A robot's winch servo stands on a printed stand and needs support at its outer side. One design should serve both the left and the right servo; 20 a year.

Positions are aft of the stand's front edge and above the base plate. The stand's side is 56 mm long and 34 mm high, and on the left its lower toe reaches 14 mm further forward. It has M3 inserts at 15 and 50 mm aft, 16 mm up. The servo's side is flush with it, with M2.5 threads, 3.2 mm deep, at 8 and 32 mm aft, 45 mm up. A deck lies 68 mm above the base plate.

The drive motor crosses both sides, centred 24.9 mm in front of the edge and 43.7 mm up. Its mount is 49 mm in diameter on the right, where its foot stands in place of the toe and ends 0.25 mm inside the stand's side; on the left the bare motor is smaller.

The servo winds with 0.8 N m about a vertical axis. Screws on its top and a rim round its foot help at its peak.

Stand and servo are flush, so a flat plate joins them. Printed lying down in PETG it needs no support, and because it is flat it fits either side of the robot.

Its thickness comes from the servo's shallow threads. At 3.4 mm, an M2.5 × 6 screw enters by 2.6 mm of the 3.2 mm available and can't touch bottom. The two servo screws are 24 mm apart, so 0.8 N m loads each with 0.8 / 0.024 = 33 N.

The outline runs from the toe to the stand's rear, 70 mm, and rises to 59 mm. That is 14 mm above the servo's screws and 9 mm below the deck. A round cut-out of 53 mm clears the larger motor mount by 2 mm, and the smaller motor end on the other side by more. Nearly 5 mm of material stays between it and the nearest servo screw. Six further 2.5 mm holes stand in two columns above the M3 screws.

The model, in FreeCAD:

```python
"""Side plate."""

import math
import FreeCAD as App
import Part
from FreeCAD import Vector


def sin(degrees):
    return math.sin(math.radians(degrees))


def cos(degrees):
    return math.cos(math.radians(degrees))


def polar(radius, degrees, centre=(0, 0)):
    return (centre[0] + radius * cos(degrees), centre[1] + radius * sin(degrees))


CLEAR = {2: 2.2, 2.2: 2.4, 2.5: 2.9, 2.9: 3.2, 3: 3.4, 4: 4.4}
END_FLOAT = 0.2
MOTOR_OFF, MOTOR_TURN = 65.3, -37
MOTOR = polar(MOTOR_OFF, MOTOR_TURN)
CUP_D = 49
SPOOL_Y = 113
SPOOL_H = 12
DRUM_H = 3
DRUM_FLANGE_T = 1
WINCH_TOP = -SPOOL_H / 2 - DRUM_H - DRUM_FLANGE_T - END_FLOAT
WINCH_T = 4.8
WINCH_Z = WINCH_TOP - WINCH_T
SERVO_H = 34
SERVO_HOLES = [(y, z) for z in (11, 23) for y in (-28, -4)]
SERVO_Z = WINCH_Z - SERVO_H
FLOOR_Z = -83
BASE_FRONT = 63
STAND_Y = 77
STAND_L = 56
SIDE_T, SIDE_H = 3.4, 59
SIDE_COLUMNS = (15, 50)
SIDE_SCREWS = [(y, 16) for y in SIDE_COLUMNS]
SIDE_HOLES = [(y, z + 11 * k) for y, z in SIDE_SCREWS for k in (1, 2, 3)]


def holes(spots, d):
    """Drills along x, right through the plate, at (y, z) spots."""
    return [Part.makeCylinder(d / 2, SIDE_T + 2, Vector(-SIDE_T / 2 - 1, y, z), Vector(1, 0, 0))
            for y, z in spots]


toe = BASE_FRONT - STAND_Y
plate = Part.makeBox(SIDE_T, STAND_L - toe, SIDE_H, Vector(-SIDE_T / 2, toe, 0))
plate = plate.cut(holes([(MOTOR[0] - STAND_Y, MOTOR[1] - FLOOR_Z)], CUP_D + 4)[0])

# corners across the thickness, at the top and at the toe
corners = [e for e in plate.Edges
           if abs(e.CenterOfMass.x) < 0.01
           and (e.CenterOfMass.z > SIDE_H - 1 or e.CenterOfMass.y < toe + 1)]
plate = plate.makeFillet(2, corners)

drills = holes(SIDE_SCREWS, CLEAR[3])
drills += holes(SIDE_HOLES, 2.5)
drills += holes([(SPOOL_Y - STAND_Y + y, SERVO_Z - FLOOR_Z + z) for y, z in SERVO_HOLES[:2]], CLEAR[2.5])
for drill in drills:
    plate = plate.cut(drill)

result = plate
Part.show(result)
```
